The robot's upper rim: an open tray holding buttons, cameras and lights. Datum: robot's middle, x right, y rear, z above the floor, mm.

- **Outline:** 650 x 950, corners 120; floor on a liner at z=280, top at 345.
- **Deck:** 432 x 660, moves through the middle.
- **M5 screws to steel frame:** (±186,±350) (±230,0) (±16,-368).
- **10 mm hexagon posts pass:** (±150,±362) (±230,±160).
- **Cables:** 56 x 20 slots at (±60,±359), each with a rubber rim 8 high glued to the floor; light plugs, 16 mm, at (±170,±417) (±272,±300).
- **22 mm buttons:** z=312, front x=120, rear x=0 and 127; in the floor (235,415).
- **Colour camera:** 15 mm nose, front, x=-122, z=312; screws in 4.5 mm sleeves 30 each side.
- **Depth camera:** 90 wide, looks out 35° below level near (0,-463,294).

A separate lid closes the top. Drinks get spilt. Temperature ±20 °C; 300 a year.

A shallow tray nearly a metre long, at 300 a year, suits vacuum forming: one cheap mould and ABS sheet, 3 mm thick when finished. It is formed floor up. The walls lean 3° so that it releases, and the lower edge has a 10 mm radius.

The depth camera needs a face square to its view, so the mould has a facet there, 116 mm wide and tilted 35°. The camera looks through a slot in it, 84 x 8 mm as seen from above.

Openings and floor holes are routed in one set-up. The wall's holes are drilled in a jig, square to the leaning wall. The deck gets 4 mm all round.

Between screws 700 mm apart, ABS grows about 1.1 mm more than the steel frame over 20 °C. The 6.6 mm holes round M5 screws allow for it.

Since a tray would hold a spilt drink, four 6.6 mm drains lie in the floor near the ends. They are not enough by themselves: the floor is level, so without rims, drink that gets past the lid would also run through the deck's opening, the post holes and the light plugs' holes, on to the electrics. So each of these has an ABS rim 8 mm high, like those of the cable slots: a strip along the edge of the deck's opening, bent hot round its corners, and rings routed from 8 mm sheet round the 13 mm post holes and the 16 mm plug holes. After routing they are solvent-cemented to the floor all the way round, which makes a tight joint that grows with the floor.

The rims' walls are 1.5 mm thick. At (±230,0) the screws' 15 mm washers come within 2.5 mm of the deck's opening; that leaves 1 mm, of which the ABS's growth takes up to 0.4 mm.

The rims can't catch drink that runs down the deck's own sides: the felt wiper on the lid's inner edge has to stop that. The cable slots' rubber rims are pieces of their own, and are not in the model below.

The part in CadQuery (millimetres):

```python
"""Band."""

import math
import cadquery as cq

BODY_W, BODY_L, BODY_R = 650, 950, 120
SKIN, DRAFT = 3, 3  # formed ABS: wall, and degrees that the walls lean
SLOPE = math.tan(math.radians(DRAFT))
PANEL_HOLE = 6.6  # round an M5 screw: ABS grows 1 mm more than the chassis in 20 degrees
EYE_SLEEVE_HOLE = 4.8
BAND_Z, BAND_TOP, BAND_EDGE = 280, 345, 10
BAND_FLOOR = BAND_Z + SKIN
BUTTON_Z, BUTTON_HOLE, STOP_X, POWER_X = 312, 22.25, 120, 127
EYE_X, EYE_HOLE, EYE_SCREW = -122, 16, 30  # colour camera
FACET_Y, FACET_Z, FACET_W, FACET_TILT = -463, 294, 116, 35  # the depth camera looks down through it
FACET_EDGE, FACET_SLOT = 6, (84, 8)
COVER_POST_HOLE = 13
RELEASE_AT, DRAIN_AT = (235, 415), (100, 445)  # in the band's floor: the brake release and four drains
END_LIGHT = 380
SIDE_LIGHT = 640
LIGHT_X = 272
LIGHT_Y = 417
LIGHT_PLUG = 20
LIGHT_HOLE = 16
CABLE_SLOT, CABLE_SLOT_AT = (56, 20), (60, 359)
DECK_W = 432
DECK_L = 660
DECK_R = 5
DECK_GAP = 4
RIM_T, RIM_H = 1.5, 8  # ABS rims, cemented to the floor: they keep a spilt drink out of its openings
RIGHT = (1, 0, 0)
SIDES = (-1, 1)  # left then right, or front then rear


def corners(x, y):
    """Front left, front right, rear left, rear right."""
    return [(i * x, j * y) for j in SIDES for i in SIDES]


def pair(x, y=0):
    return [(i * x, y) for i in SIDES]


def on_band(end):
    """On the band's leaning wall, at the height of the buttons."""
    origin = (0, end * (BODY_L / 2 - (BAND_TOP - BUTTON_Z) * SLOPE), BUTTON_Z)
    return cq.Workplane(cq.Plane(origin, RIGHT, (0, end, -SLOPE))).workplane(offset=1)


COVER_POSTS = corners(150, 362) + corners(230, 160)
BAND_WASHERS = corners(186, 350) + pair(230)
EYE_SLEEVES = [(EYE_X + i * EYE_SCREW, 0) for i in SIDES]
FACET = cq.Location((0, FACET_Y, FACET_Z), (90 + FACET_TILT, 0, 0))
CAMERA_FOOT_SCREWS = pair(16, -368)
LIGHT_PLUGS = corners(END_LIGHT / 2 - LIGHT_PLUG, LIGHT_Y) + corners(LIGHT_X, SIDE_LIGHT / 2 - LIGHT_PLUG)


def rounded(w, h, r):
    return cq.Sketch().rect(w, h).vertices().fillet(r)


def deck_opening(grow=0):
    gap = DECK_GAP + grow
    return rounded(DECK_W + 2 * gap, DECK_L + 2 * gap, DECK_R + gap)


def band_skin(inset, top):
    sections = [(z, inset + (BAND_TOP - z) * SLOPE) for z in (BAND_Z + inset, top)]
    half = FACET_W / 2 + inset * math.tan(math.pi / 8)
    skin = (
        cq.Workplane()
        .placeSketch(
            *[
                rounded(BODY_W - 2 * less, BODY_L - 2 * less, BODY_R - less).moved(cq.Location((0, 0, z)))
                for z, less in sections
            ]
        )
        .loft(ruled=True)
        .faces("<Z")
        .edges()
        .fillet(BAND_EDGE - inset)
    )
    facet = (  # the facet, with ends at 45 degrees
        cq.Workplane(cq.Plane(FACET * cq.Location((0, 0, -inset), (90, 0, 0))))
        .polyline([(-half, 0), (half, 0), (half + 20, 20), (-half - 20, 20)])
        .close()
        .extrude(40, both=True)
    )
    # the facet's outline, without the two creases between the facet and its ends
    return (
        skin.cut(facet)
        .edges(
            cq.selectors.BoxSelector(
                (-half - 20, -BODY_L / 2, BAND_Z - 1), (half + 20, FACET_Y + 23, BAND_TOP - 10)
            )
        )
        .filter(lambda e: abs(abs(e.Center().x) - half) > 0.01)
        .fillet(FACET_EDGE - inset)
    )


band = band_skin(0, BAND_TOP).cut(band_skin(SKIN, BAND_TOP + SKIN))

# On the floor, round openings that are cut through them afterwards
rims = (
    cq.Workplane(origin=(0, 0, BAND_FLOOR))
    .placeSketch(deck_opening(RIM_T))
    .extrude(RIM_H)
    .pushPoints(COVER_POSTS)
    .circle(COVER_POST_HOLE / 2 + RIM_T)
    .extrude(RIM_H)
    .pushPoints(LIGHT_PLUGS)
    .circle(LIGHT_HOLE / 2 + RIM_T)
    .extrude(RIM_H)
)
band = band.union(rims)

# In the floor: for the deck, the cables, the depth camera, posts, screws, lights, drains and the brake release
floor_openings = (
    cq.Workplane()
    .placeSketch(deck_opening())
    .extrude(BAND_TOP)
    .pushPoints(corners(*CABLE_SLOT_AT))
    .slot2D(*CABLE_SLOT)
    .extrude(BAND_TOP)
    .pushPoints([(0, FACET_Y - 1)])
    .slot2D(*FACET_SLOT)
    .extrude(BAND_TOP)
    .pushPoints(BAND_WASHERS + CAMERA_FOOT_SCREWS + corners(*DRAIN_AT))
    .circle(PANEL_HOLE / 2)
    .extrude(BAND_TOP)
    .pushPoints(COVER_POSTS)
    .circle(COVER_POST_HOLE / 2)
    .extrude(BAND_TOP)
    .pushPoints(LIGHT_PLUGS)
    .circle(LIGHT_HOLE / 2)
    .extrude(BAND_TOP)
    .pushPoints([RELEASE_AT])
    .circle(BUTTON_HOLE / 2)
    .extrude(BAND_TOP)
)
band = band.cut(floor_openings)

# In the walls: stop buttons, power button and colour camera
front_holes = (
    on_band(-1)
    .pushPoints([(STOP_X, 0)])
    .circle(BUTTON_HOLE / 2)
    .extrude(-6)
    .pushPoints([(EYE_X, 0)])
    .circle(EYE_HOLE / 2)
    .extrude(-6)
    .pushPoints(EYE_SLEEVES)
    .circle(EYE_SLEEVE_HOLE / 2)
    .extrude(-6)
)
rear_holes = on_band(1).pushPoints([(0, 0), (POWER_X, 0)]).circle(BUTTON_HOLE / 2).extrude(-6)
band = band.cut(front_holes).cut(rear_holes)

result = band
```
